Two upright legs hold a row of tube-straightening rollers above a machine table. One design should serve both ends.

Datum: the top of the leg's steel foot (z 0), the upright plane of the tube (y 0, backward positive), and the line of the upper screws (x 0, along the tube).
- Foot: reaches from x -7.5 to 32.5 and y -60 to 60. Bolt washers, 16 mm round, sit on it at x 21.5, y ±45.
- Roller plate: underside at z 103. M6 screws at y ±35 reach 12 mm below it.
- Lug of the next roller bank: touches the leg at x -7.5, between y 42 and 57. Its M8 screw, at y 49.5 and z 58, reaches in 13 mm.
- At the other end the foot points toward -x and there is no lug.
- The tube drags the plate along x with up to 600 N, shared by both legs.
- Volume: 240 a year.

Height matters most, since two unequal legs would tilt the rollers against the tube. The leg is therefore cut from bright S235 flat and milled on both ends to 103 mm. S235 also welds to the foot.

The section is 120 x 15 mm. Its width gives the lug a full seat, with 6.5 mm of metal outside the M8 thread. The 15 mm thickness puts one face at the lug, holds all 13 mm of its screw, and leaves 4.5 mm either side of the M6 threads in the top.

Under 300 N at the top, the stress at the foot is 300 x 103 / (120 x 15²/6) = 7 N/mm². The top moves about 0.015 mm, so the rollers stay in place as the tube starts and stops.

The M8 hole is tapped through in every leg. Only one end uses it, but both ends take the same piece.

CAD program (CadQuery, mm):

```python
"""Bank leg."""

import cadquery as cq

LINE_Z = 902
PITCH = {3: 0.5, 4: 0.7, 5: 0.8, 6: 1, 8: 1.25, 10: 1.5, 12: 1.75}
TABLE_Z = 730
TABLE = TABLE_Z - LINE_Z  # the table's face, from the tube line
FLAT_BANK_EDGES = (-60, 60)
BACKING_Z = (42, 57)
BANK_LEG_T = 15
BANK_LEG_SCREW_Y = (-35, 35)
BANK_FOOT_T = 12
BANK_LEG_H = -TABLE - BACKING_Z[1] - BANK_FOOT_T
BACK_LUG_SCREW = (102, sum(BACKING_Z) / 2)


def blind_threads(body, points, size, depth):
    """Tapped to a depth; the core is drilled two pitches further."""
    pitch = PITCH[size]
    top = body.faces(">Z").workplane(origin=(0, 0, BANK_LEG_H))
    # a thread is drawn at its major diameter
    threads = top.pushPoints(points).circle(size / 2).extrude(-depth, combine=False)
    cores = top.pushPoints(points).circle((size - pitch) / 2).extrude(-(depth + 2 * pitch), combine=False)
    return body.cut(threads).cut(cores)


def make_bank_leg():
    drop, y = BACK_LUG_SCREW
    leg = cq.Workplane("XY").box(
        BANK_LEG_T, FLAT_BANK_EDGES[1] - FLAT_BANK_EDGES[0], BANK_LEG_H, centered=(True, True, False)
    )
    leg = blind_threads(leg, [(0, screw_y) for screw_y in BANK_LEG_SCREW_Y], 6, 15)
    lug_hole = (
        cq.Workplane("YZ")
        .center(y, BANK_LEG_H + BACKING_Z[1] - drop)
        .circle(8 / 2)
        .extrude(BANK_LEG_T, both=True)
    )
    return leg.cut(lug_hole)


result = make_bank_leg()
```
